This is the floor of a pallet stacker's chassis; it ties together the feet of mast, legs and body. Datum: fork face x = 0, forks toward +x, centre plane y = 0, floor z = 0.

- Mast, webs and bulkhead stand on it at z = 38. Floor clearance: at least 25.
- Skirt, inside: front x = −336, sides y = ±458. Its outside corners are (−338, ±337) and (−267, ±460).
- Legs 136 wide at y = ±195 run back to x = −147.
- Mast rails: x −147 to −53, |y| 356 to 398.
- The drive wheel, 230 × 70 with edges rounded to 6, stands at x = −190, y = 0 and must drop out downwards. For that it is steered across the truck and slid 23 mm toward −x, off its hub.
- Castors at (−237, ±300): 100 mm wheels, 50 wide, trailing 20, swivel fully. Their 110 × 135 top plates enter from below.
- If chains stretch, the carriage lands at |y| 291 to 306 with 5.5 kN a side. Its toe dips below z = 38 ahead of x = −49.
- 400 a year.

The plate has to be one flat floor with large openings, so I laser-cut it from 12 mm S355 and weld it to its neighbours. No bend or machining is needed.

- The outline stays 1 mm inside the skirt and ends at x = −49. That leaves 4 mm beyond the rails for weld and lets the carriage's toe pass.
- Steered across and slid off its hub, the wheel reaches √(109² + 49²) + 6 = 125.5 mm from x = −193. A 254 mm hole centred there lets it out with 1.5 mm to spare.
- Each castor gets a 156 mm circle for its swinging wheel, joined to a 114 × 139 mm opening for its top plate.
- Two notches, 136 mm wide, let the legs run through as whole boxes.

The landing load falls between leg and rail, a span of 93 mm. Simply supported, 5.5 kN gives 121 N·m on a strip 98 mm wide, or 51 MPa.

The part in CadQuery (millimetres):

```python
"""Base plate. x and y as in the brief; z = 0 is its underside, 26 above the floor."""

import math
import cadquery as cq

SIDES = (1, -1)
HALF = 460
SHEET = 2  # every steel cover, and its inside bend radius
SKIRT_X = -338
CORNER_Y, CORNER_ANGLE = 337, 30  # the cut corners in plan
BASE_T, BASE_END, WALL_T = 12, -49, 10
WELL_X, WELL_D = -193, 254  # the drive wheel drops out through this hole in the base
TRACK = 195  # forks 570 across
LEG_BAR_T = 20
LEG_GAP = 96
PIVOT_L = LEG_GAP + 2 * LEG_BAR_T
CASTOR_X = -237
CASTOR_Y = 300
CASTOR_D = 100
CASTOR_TRAIL = 20
CASTOR_PLATE = (110, 135)
RAIL_D = 94
OUTER_X = -100
WALL_X = OUTER_X - RAIL_D / 2 - WALL_T


def tan(degrees):
    return math.tan(math.radians(degrees))


def plan(inset):
    """The two corners of the body's left half, that far inside the skirt."""
    side_x = SKIRT_X + (HALF - CORNER_Y) * tan(CORNER_ANGLE)
    return [(SKIRT_X + inset, CORNER_Y - inset * tan(CORNER_ANGLE / 2)), (side_x + inset * tan(45 - CORNER_ANGLE / 2), HALF - inset)]


half = [*plan(SHEET + 1), (BASE_END, HALF - SHEET - 1)]
castors = [(CASTOR_X, s * CASTOR_Y) for s in SIDES]
castor_plate = cq.Sketch().rect(*[size + 4 for size in CASTOR_PLATE]).vertices().fillet(12)

plate = (
    cq.Workplane("XY")
    .polyline([*half, *[(x, -y) for x, y in half[::-1]]])
    .close()
    .extrude(BASE_T)
    .edges("|Z")
    .fillet(6)
    .pushPoints([(WELL_X, 0)])
    .circle(WELL_D / 2)
    .cutBlind(BASE_T)
    .pushPoints(castors)
    .circle(CASTOR_D / 2 + CASTOR_TRAIL + 8)
    .cutBlind(BASE_T)
    .pushPoints(castors)
    .placeSketch(castor_plate)
    .cutBlind(BASE_T)
    .pushPoints([(WALL_X + WALL_T, s * TRACK) for s in SIDES])
    .rect(HALF, PIVOT_L, centered=(False, True))  # each leg runs through to the bulkhead as a whole box
    .cutBlind(BASE_T)
)

result = plate
```
